We need a cover for the back of a servo motor, over the resolver that service staff have to reach. Take the joint face of the rear housing as z = 0, with z to the rear.

On that face stands a centring ring, 67 mm outside, 61.6 inside and 2.5 high. Four M3 threads, 6 mm deep, lie on a radius of 37.3 mm at top, bottom and sides. A flat gasket of 1.5 mm sheet, 1.3 at its thinnest, seals the joint outside the ring and must not be crushed by the screws.

Inside, the shaft's tip turns and reaches z = 25.3. Three fixed screw heads reach z = 25 at up to 25.1 mm from the axis. Outside, there is room to z = 54 within a 95 mm square.

The cover meets coolant splash and knocks, and carries no load in service. We build 10,000 motors a year.

A deep cup with screw bosses, needed 10,000 times a year, is a pressure die casting; I use A380. The hollow has 2 degrees of draft and the outside 1 degree.

The cover is 29 mm long with a 2.5 mm floor. That puts the inside at z = 26.5, 1.2 mm clear of the turning shaft.

The gasket lies in a turned bed 1.15 mm deep. The lip round it closes on the rear housing, so the squeeze is 23% however hard the screws are pulled, and still 12% with the thinnest sheet. A 67.1 mm bore, turned in the same rim, drops over the centring ring.

Four bosses stand in from the wall and carry M3 x 30 screws right through. Counterbores 3.4 mm deep sink the 3 mm heads, and 4.4 mm of each screw enters its thread. Four 31 mm flat ribs on the outside give the bosses metal behind the screws.

The part in build123d (millimetres):

```python
"""Rear cover."""

import functools
import math
from build123d import *

FRAME = 84
EDGE = 0.5  # left free above the centring ring
TUBE_R = 41.2
RIB_DRAFT = 3
RIB_R, ROOT_R = 1.5, 1
REAR_END = 181
COVER_END = 210
CORE_DRAFT = 2
PILOT_PLAY = 0.1  # in diameter, round the centring ring
COVER_PILOT_D = 67
COVER_PILOT_H = 2.5
COVER_AT = REAR_END
GASKET_GAP = 1.15
GASKET_BED_R = 40.3
COVER_LEDGE = COVER_PILOT_H + EDGE
COVER_RIB_W, COVER_DRAFT, COVER_R = 31, 1, 0.8
COVER_ROOM_R, COVER_FLOOR = 37.7, 2.5
COVER_SCREW_R, COVER_BOSS_W, COVER_BOSS_REACH, COVER_SINK_D, COVER_SINK_L = 37.3, 6, 31.2, 6, 3.4
CLEARANCE = {2.5: 2.9, 3: 3.4, 4: 4.5}


def tan(angle):
    return math.tan(math.radians(angle))


def section(points):
    """Half a section of (radius, z) points, to be revolved about z."""
    with BuildSketch(Plane.XZ) as half:
        Polygon(*points, align=None)
    return half.sketch


def outline(radius, side, top, bottom, z=0):
    """The body's section: a tube with flat ribs of these widths at its sides, top and bottom."""
    half, flare = FRAME / 2, FRAME / 2 * tan(RIB_DRAFT)
    with BuildSketch(Plane.XY.offset(z)) as shape:
        Circle(radius)
        for turn, width in ((0, side), (90, top), (180, side), (270, bottom)):
            Polygon((0, -width / 2 - flare), (half, -width / 2), (half, width / 2), (0, width / 2 + flare), align=None, rotation=turn)
        tips = [v for v in shape.vertices() if math.hypot(v.X, v.Y) > radius + 0.1]
        fillet(tips, RIB_R)
        roots = [v for v in shape.vertices() if abs(math.hypot(v.X, v.Y) - radius) < 1e-4]
        fillet(roots, ROOT_R)
    return shape.sketch


def cover_room(width=COVER_BOSS_W, reach=COVER_BOSS_REACH):
    """The cover's hollow at its rim: a circle less the four screw bosses."""
    with BuildSketch() as room:
        Circle(COVER_ROOM_R)
        for turn in range(0, 360, 90):
            Polygon((reach, -width / 2), (reach + 10, -width / 2 - 2), (reach + 10, width / 2 + 2), (reach, width / 2), align=None, rotation=turn, mode=Mode.SUBTRACT)
        fillet([v for v in room.vertices() if max(abs(v.X), abs(v.Y)) < COVER_ROOM_R - 0.01 and min(abs(v.X), abs(v.Y)) > 1], 2)
    return room.sketch


@functools.cache
def cover_hollow():
    with BuildPart() as room:
        extrude(cover_room(), COVER_END - COVER_AT - COVER_FLOOR)
        draft(room.faces().sort_by(Axis.Z)[1:-1], Plane.XY, CORE_DRAFT)
        fillet(room.faces().sort_by(Axis.Z)[-1].edges(), 0.8)
    return room.part


@functools.cache
def cover_blank():
    with BuildPart() as blank:
        extrude(outline(TUBE_R, COVER_RIB_W, COVER_RIB_W, COVER_RIB_W), COVER_END - COVER_AT)
        draft(blank.faces().sort_by(Axis.Z)[1:-1], Plane.XY, COVER_DRAFT)
        fillet(blank.faces().sort_by(Axis.Z)[-1].edges(), COVER_R)
        add(cover_hollow(), mode=Mode.SUBTRACT)
    return blank.part


def cover_rim_profile():
    """The gasket's bed and the seat for the pilot ring, from the rim inward."""
    seat = (COVER_PILOT_D + PILOT_PLAY) / 2
    return [(GASKET_BED_R, 0), (GASKET_BED_R, GASKET_GAP), (seat, GASKET_GAP), (seat, COVER_LEDGE)]


with BuildPart() as cover:
    add(cover_blank())
    revolve(section([(0, 0), *cover_rim_profile(), (0, COVER_LEDGE)]), Axis.Z, mode=Mode.SUBTRACT)
    with Locations((0, 0, COVER_END - COVER_AT)):
        with PolarLocations(COVER_SCREW_R, 4):
            CounterBoreHole(CLEARANCE[3] / 2, COVER_SINK_D / 2, COVER_SINK_L)

result = cover.part
```
